- Carries a fan motor and its wheel across the open back of a fan filter unit's case.
- Datum: the rear plane of two steel support tongues, with the motor's axis at the centre. The motor stands on this plane too.
- Each tongue is 130 mm wide. Its two blind M4 threads lie 219 mm from the axis along the span and 55 mm either side of the middle. The case leaves 458 mm along the span.
- Motor: 125 mm body, four 4.5 mm ear holes on a 144 mm circle, at 45° to the span.
- The wheel turns 22.4 mm in front of the datum. Filter pleats lie 8.5 mm behind it and need air.
- The motor's 4.2 mm lead runs to one tongue and must stay off the wheel.
- Load: 2.6 kg, 0.29 N m, up to 1,600 rpm (27 Hz). Resonance must stay well above that.
- Room air, 0 to 40 °C. 2,000 a year.

The drive must sit stiffly between a wheel and a filter, without shading the pleats. I use a channel of 2 mm galvanised steel, turret punched and folded, which needs no dies of its own and no later coating.

The flanges stand 18 mm toward the wheel and clear it by 4.4 mm. Turned the other way they would hit the pleats. They are 136 mm apart inside, so they pass either side of the tongues and the motor. The length of 452 mm leaves 3 mm at each end.

Twelve 36 mm windows let air through the web. Even with the windowed section's 6,500 mm⁴ over the whole span, the drive's 26 N sags it only 26 × 438³ / (48 × 206,000 × 6,500) = 0.034 mm. That means about 85 Hz on rigid supports. The real tongues will lower it, so this is to be tested.

Clinched studs in 4 mm holes hold the motor. Two lances on the middle strip take cable ties for the lead.

CAD program (CadQuery, mm):

```python
"""Bridge."""

from math import cos, radians, sin, tan
import cadquery as cq

M4 = 4
M4_WIDE = 5
EAR_R = 72
BRIDGE_T, BRIDGE_L, BRIDGE_W, BRIDGE_H = 2, 452, 140, 18  # every fold's inside radius is one thickness
BRIDGE_X, BRIDGE_Y = 219, 55
WINDOW, WINDOW_R, WINDOW_XS, WINDOW_Y = 36, 4, (96, 140, 184), 33  # air passes to the pleats behind the bridge
LANCE_L, LANCE_W, LANCE_H = 24, 5, 4  # tie points for the motor's lead
LANCES = (-110, -195)


def polar(r, angles):
    return [(r * cos(radians(a)), r * sin(radians(a))) for a in angles]


def corners(x, y):
    return [(-x, y), (x, y), (-x, -y), (x, -y)]


BRIDGE_HOLES, WINDOWS = corners(BRIDGE_X, BRIDGE_Y), [p for x in WINDOW_XS for p in corners(x, WINDOW_Y)]
MOTOR_SCREWS = polar(EAR_R, range(45, 360, 90))


def lance(t, z):
    """Trapezoidal blocks along the lances, standing on height z."""
    section = cq.Sketch().trapezoid(LANCE_L + (t + 2 * z) * tan(radians(22.5)), LANCE_H, 45)
    return (
        cq.Workplane("XZ")
        .pushPoints([(x, z + LANCE_H / 2) for x in LANCES])
        .placeSketch(section)
        .extrude(LANCE_W / 2, both=True)
    )


def lanced(sheet, t):
    """The sheet with a bridge for a cable tie raised at each place on its face."""
    return sheet.union(lance(t, 0)).cut(lance(t, -t))


# a channel across the back of the case, with the motor on z = 0
t = BRIDGE_T
channel = (
    cq.Workplane("XY")
    .box(BRIDGE_L, BRIDGE_W, BRIDGE_H + t, centered=(True, True, False))
    .edges("|X and <Z")
    .fillet(2 * t)
    .translate((0, 0, -t))
)
inside = (
    cq.Workplane("XY")
    .box(BRIDGE_L, BRIDGE_W - 2 * t, BRIDGE_H, centered=(True, True, False))
    .edges("|X and <Z")
    .fillet(t)
)
window = cq.Sketch().rect(WINDOW, WINDOW).vertices().fillet(WINDOW_R).reset()
windows = cq.Workplane("XY").pushPoints(WINDOWS).placeSketch(window).extrude(-t)

bridge = (
    channel.cut(inside)
    .cut(windows)
    .pushPoints(MOTOR_SCREWS)
    .hole(M4)  # for self-clinching studs
    .pushPoints(BRIDGE_HOLES)
    .hole(M4_WIDE)
)

result = lanced(bridge, t)
```
